This block joins a survey antenna to the end of a 20 mm square slotted rail. Datum: the antenna's axis at the rail's mid height, x forward, z up.

The rail begins at x 20 and runs forward; its top slot takes M4 slot nuts. A 3 mm plate under the antenna lies on your part at z 22, with holes for M4 screws at x -40 and 20, y ±26.

A hexagon bolt, 24 mm across flats with a 10 mm high head, holds the antenna from below the plate. It must be tightened with a socket while the antenna stays still, because the cable plug has to keep its direction. The plug is 12 mm across and hangs from the antenna at x -6.9, y -39.4, down to z 19, with its cable below; your part must stay clear of both.

The antenna weighs 360 g. It stands in rain and gets knocked in the van. Annual quantity: 200.

The antenna may not turn, so the bolt must, and a socket has to reach it from below. The block is therefore a frame: a well of 60 x 54 mm goes right through, with 5 mm walls at the sides and rear. Its 18 mm corner radii suit a large cutter and leave solid metal for the plate's four screws.

In front, a channel 20.3 mm wide, open below, takes the rail. Two M4 screws pull the rail against its roof. They sit in 5.5 mm deep counterbores, so the plate lies flat above them. The roof is 12 mm thick and keeps 6.5 mm under the heads.

The whole block measures 90 x 64 x 39 mm. Four M4 threads, 11 mm deep, hold the plate. Well, channel and threads at this volume point to milling from 6061-T6, anodised against rain.

CAD program (build123d, mm):

```python
"""Antenna head. Open below, so that a socket reaches the antenna's bolt: the antenna is never turned, and its plug stays beside the head."""

from build123d import *

UP = (0, 0, 1)
DOWN = (0, 0, -1)
SIDES = (1, -1)  # left, right
CLEAR = {3: 3.4, 4: 4.5, 5: 5.5, 6: 6.6, 8: 9}
M4_ = (4, 0.7)
RAIL = 20
GUIDE_PLAY = 0.3
HEAD_X = (-46, 44)
HEAD_W = 64
HEAD_Z = (-17, 22)
HEAD_WELL_X, HEAD_WALL, HEAD_WELL_R, HEAD_SCREW_X, HEAD_COUNTERBORE, HEAD_THREAD = (-41, 19), 5, 18, (26, 38), 5.5, 11
HEAD_PLATE_SCREW_X = (-40, 20)
HEAD_PLATE_SCREW_Y = 26


def spot(at, way=UP, x=None):
    """A place whose z points along way."""
    return Plane(at, x_dir=x, z_dir=way).location


def outline(corners):
    """A polygon; a corner's third number rounds it."""
    if sum(a[0] * b[1] - b[0] * a[1] for a, b in zip(corners, [*corners[1:], corners[0]])) < 0:
        corners = corners[::-1]
    with BuildSketch() as sketch:
        Polygon(*[p[:2] for p in corners], align=None)
        for x, y, radius in (p for p in corners if len(p) > 2):
            fillet(sketch.vertices().sort_by_distance((x, y, 0))[0], radius)
    return sketch.sketch


def oblong(x, y, radius=0):
    """The corners of a rectangle between two x and two y."""
    return [(a, b, radius) if radius else (a, b) for a, b in ((x[0], y[0]), (x[1], y[0]), (x[1], y[1]), (x[0], y[1]))]


def slab(plane, corners, thickness, mode=Mode.ADD):
    extrude(plane * outline(corners), amount=thickness, dir=plane.z_dir, mode=mode)


def peg(at, way, diameter, length, mode=Mode.ADD):
    with Locations(spot(at, way)):
        Cylinder(diameter / 2, length, align=(Align.CENTER, Align.CENTER, Align.MIN), mode=mode)


def bore(at, way, diameter, length):
    peg(at, way, diameter, length, Mode.SUBTRACT)


def core(size):
    """The tap drill: stock drills go in tenths to 13, then in quarters."""
    exact = size[0] - size[1]
    return round(exact, 1) if exact <= 13 else round(4 * exact) / 4


def run_out(size):
    """Drilled depth under a blind thread."""
    return round(2 * size[1], 1)


def tapped(at, way, size, depth):
    bore(at, way, size[0], depth)
    bore(at, way, core(size), depth + run_out(size))


HEAD_PLATE_SCREWS = [(x, s * HEAD_PLATE_SCREW_Y) for s in SIDES for x in HEAD_PLATE_SCREW_X]
CHANNEL_HALF = (RAIL + GUIDE_PLAY) / 2
SCREW_SEAT_D = 8
HEAD_OUTLINE = oblong(HEAD_X, (-HEAD_W / 2, HEAD_W / 2), 4)
HEAD_WELL = oblong(HEAD_WELL_X, (HEAD_WALL - HEAD_W / 2, HEAD_W / 2 - HEAD_WALL), HEAD_WELL_R)

low, high = HEAD_Z
with BuildPart() as head:
    slab(Plane.XY.offset(low), HEAD_OUTLINE, high - low)
    slab(Plane.XY.offset(low), HEAD_WELL, high - low, Mode.SUBTRACT)
    slab(Plane.XY.offset(low), oblong((0, HEAD_X[1]), (-CHANNEL_HALF, CHANNEL_HALF)), RAIL / 2 - low, Mode.SUBTRACT)
    for x in HEAD_SCREW_X:
        bore((x, 0, high), DOWN, SCREW_SEAT_D, HEAD_COUNTERBORE)
        bore((x, 0, high), DOWN, CLEAR[4], high)
    for x, y in HEAD_PLATE_SCREWS:
        tapped((x, y, high), DOWN, M4_, HEAD_THREAD)

result = head.part
```
